Design the top and front wall of a welded guard over two milling cutters. The guard is also the slide that sets the cut: it rises 12 mm from the position described here. Distances are ahead of the machine's front face and above the spindle axis.

- Side plates: inner faces 100.4 mm apart, each with a 1 mm rebate that takes this part's edge for welding.
- Lifting screw: upright, 14 mm ahead. Two 12 mm collars on a 7.5 mm neck grip this part with 0.5 mm of play, the upper one's underside at 54 mm. The guard must slide on from the front. Lifting force 200 N.
- The body under the lower collar, which is 3 mm thick, reaches 45.5 mm.
- Cutters: 63 mm across; their end screw, 16 mm across, reaches 90.5 mm ahead.
- A guide carrier swings at 42.5 mm radius round a point 54.5 mm ahead and 50.5 mm below.
- Handle tube: 20 mm, welded on 76 mm ahead, leaning 30 degrees forward; 200 N sideways, up to 125 mm out.

1,500 a year; chips and dust.

A single bent sheet can cover the top, give the handle tube a face square to its axis, and close the front. I use 4 mm S355, laser cut, bent twice at an inside radius of 4 mm, and welded to the side plates. It is 102.4 mm wide, so each edge drops into its 1 mm rebate and needs no other jig to find its place.

The top lies at 53.5 mm. From 56 mm ahead it slopes down at 30 degrees, then turns upright at 96 mm. That leaves 1.5 mm in front of the end screw's head. The front wall stops 24.5 mm below the axis, about 3 mm outside the carrier's sweep.

The lifting screw needs a slot that is open to the rear, so that the guard can be pushed on from the front. At 8.6 mm wide it clears the neck and still leaves the 12 mm collars a bearing on both sides.

A 5 mm hole under the handle tube lets out weld gas and plating bath.

CAD program (FreeCAD, mm):

```python
"""Hood."""

from math import radians, tan

import FreeCAD as App
import Part
from FreeCAD import Vector

COVER_L, COVER_TOP, COVER_FLAT, COVER_SLOPE, COVER_W = 96, 53.5, 56, 30, 100.4
HOOD_T = 4
HOOD_BEND = 4
HOOD_BOTTOM = -24.5
HOOD_GAP = 1
STUB_ALONG = 23
HOOD_SEAT = 1
SLOT_W = 8.6
VENT_D = 5
KNOB_X = -14


def cover_line(rear, bottom):
    return [
        (rear, COVER_TOP),
        (-COVER_FLAT, COVER_TOP),
        (-COVER_L, COVER_TOP - (COVER_L - COVER_FLAT) * tan(radians(COVER_SLOPE))),
        (-COVER_L, bottom),
    ]


def bend_at(shape, point):
    """The edge across the sheet at a corner of its section."""
    corner = Vector(point[0], 0, point[1])
    return min(shape.Edges, key=lambda edge: edge.CenterOfMass.distanceToPoint(corner))


STUB_ON_HOOD = App.Placement(
    Vector(-COVER_FLAT, 0, COVER_TOP), App.Rotation(Vector(0, 1, 0), -COVER_SLOPE)
) * App.Placement(Vector(-STUB_ALONG, 0, 0), App.Rotation())

outside = cover_line(-HOOD_GAP, HOOD_BOTTOM)
inside = [
    (-HOOD_GAP, COVER_TOP - HOOD_T),
    (-COVER_FLAT + HOOD_T * tan(radians(COVER_SLOPE / 2)), COVER_TOP - HOOD_T),
    (-COVER_L + HOOD_T, outside[2][1] - HOOD_T * tan(radians((90 - COVER_SLOPE) / 2))),
    (-COVER_L + HOOD_T, HOOD_BOTTOM),
]

half_width = COVER_W / 2 + HOOD_SEAT
section = [Vector(x, -half_width, z) for x, z in outside + inside[::-1]]
hood = Part.Face(Part.makePolygon(section + section[:1])).extrude(Vector(0, 2 * half_width, 0))
hood = hood.makeFillet(HOOD_BEND + HOOD_T, [bend_at(hood, outside[1]), bend_at(hood, outside[2])])
hood = hood.makeFillet(HOOD_BEND, [bend_at(hood, inside[1]), bend_at(hood, inside[2])])

slot_x = KNOB_X - 0.5
slot_r = SLOT_W / 2
slot_end = Part.Arc(
    Vector(slot_x, slot_r, COVER_TOP),
    Vector(slot_x - slot_r, 0, COVER_TOP),
    Vector(slot_x, -slot_r, COVER_TOP),
).toShape()
slot_sides = Part.makePolygon([
    Vector(slot_x, -slot_r, COVER_TOP),
    Vector(0, -slot_r, COVER_TOP),
    Vector(0, slot_r, COVER_TOP),
    Vector(slot_x, slot_r, COVER_TOP),
])
slot = Part.Face(Part.Wire([slot_end] + slot_sides.Edges)).extrude(Vector(0, 0, -HOOD_T))
vent = Part.makeCylinder(
    VENT_D / 2,
    4 * HOOD_T,
    STUB_ON_HOOD.multVec(Vector(0, 0, -2 * HOOD_T)),
    STUB_ON_HOOD.Rotation.multVec(Vector(0, 0, 1)),
)

result = hood.cut(slot).cut(vent)
Part.show(result)
```
